- Lets infrared remote signals and daylight through a robot's housing to a receiver and a light sensor on the board below.
- Datum: the window's axis, with z = 0 on the board's upper face.
- The housing has a round hole, about 10.2 mm at its narrow outer end and widening inward by 1 degree a side. A flat seat round the hole, 13.6 mm across its outside, faces the board at z = 6.
- On the axis the housing's outer surface is at z = 12.6, and it slopes down at 20 degrees toward +X.
- The board is 1.6 mm thick and has two 2 mm holes at y = ±6. Components between them stand up to 4 mm high.
- The board is fitted after the window and stays in place.
- Splashes, detergent and knocks from outside.
- 60,000 a year.

Clear polycarbonate passes both daylight and near infrared and survives knocks, and moulding gives the sloped face at no extra cost.

The window needs no fastener, because the board can trap it. A 15.4 mm flange, 1.5 mm thick, bears on the housing's seat, and two feet fill the remaining 4.5 mm down to the board. That also clears the 4 mm components. A 1.7 mm pin on each foot enters the board's holes, so the window can't turn afterwards. They would also let it in half a turn wrong, so the assembler has to watch the slope.

The body follows the hole's taper with 0.1 mm of play a side, and its top is cut at the same 20 degrees. It is hollow from below, which leaves a roof about 1.5 mm thick and walls of about 1.4 mm. A solid plug would sink as it cools and bend the light. The mould parts under the flange, so gate and parting line stay hidden inside.

A dry flange wouldn't keep splashes out: water can creep down the 0.1 mm gap and past it onto the board. So the window is bedded in silicone. Before it goes in, the housing's seat gets an unbroken 0.5 mm bead on a 12 mm circle, and the board is screwed on while the bead is wet. Pressed flat, the bead can fill the seat's width of about 1.6 mm to a depth of 0.12 mm, which takes up small unevenness. The silicone is an electronics-grade, neutral-cure alkoxy type, because oxime types can crack polycarbonate.

The model, in build123d:

```python
"""Sensor window. The board's upper face, z = 0 in the brief, is at z = 114 here."""

import math
from build123d import *

DRAFT = 1
WINDOW_D = 10
WINDOW_TOP = 126.6
WINDOW_SLOPE = 20
WINDOW_SEAT_Z = 120
WINDOW_FOOT_Y = 6
FLANGE_T = 1.5
BOARD_T = 1.6
PIN_D = 1.7
TOP_Z = 114
WINDOW_FEET = [(0, s * WINDOW_FOOT_Y) for s in (1, -1)]


def cone(x, y, root, tip, d, draft=DRAFT):
    """A boss or a cored hole along Z: d across at its tip, growing toward its root."""
    high, plane = abs(tip - root), Plane((x, y, root), x_dir=(1, 0, 0), z_dir=(0, 0, tip - root))
    if not draft:
        return Solid.make_cylinder(d / 2, high, plane)
    return Solid.make_cone(d / 2 + high * math.tan(math.radians(draft)), d / 2, high, plane)


def tipped(solid, way, size=0.5):
    """A post, pin or tongue with a lead-in chamfer at its upper (1) or lower (-1) end."""
    return solid.chamfer(size, None, solid.faces().sort_by(Axis.Z)[-1 if way > 0 else 0].edges())


def sloped(z, slope):
    """A plane that meets the axis at height z and falls toward +X, as the housing's outer surface does."""
    return Plane((0, 0, z), z_dir=(math.sin(math.radians(slope)), 0, math.cos(math.radians(slope))))


def feet(places, root):
    """Feet that stand on the top board, each with a pin in it."""
    return [s for x, y in places for s in (cone(x, y, root, TOP_Z, 2.8), tipped(cone(x, y, TOP_Z, TOP_Z - BOARD_T + 0.2, PIN_D, 0), -1, 0.3))]


under = WINDOW_SEAT_Z - FLANGE_T
with BuildPart() as window:
    add(cone(0, 0, WINDOW_SEAT_Z, WINDOW_TOP + 4, WINDOW_D - 0.1))
    split(bisect_by=sloped(WINDOW_TOP, WINDOW_SLOPE), keep=Keep.BOTTOM)
    add(cone(0, 0, under, WINDOW_SEAT_Z, WINDOW_D + 5.4, 0))  # the flange, bedded in silicone on the housing's seat
    add(cone(0, 0, under, WINDOW_TOP + 4, WINDOW_D - 2.9).split(sloped(WINDOW_TOP - 1.6, WINDOW_SLOPE), Keep.BOTTOM), mode=Mode.SUBTRACT)
    add(feet(WINDOW_FEET, under))

result = window.part
```
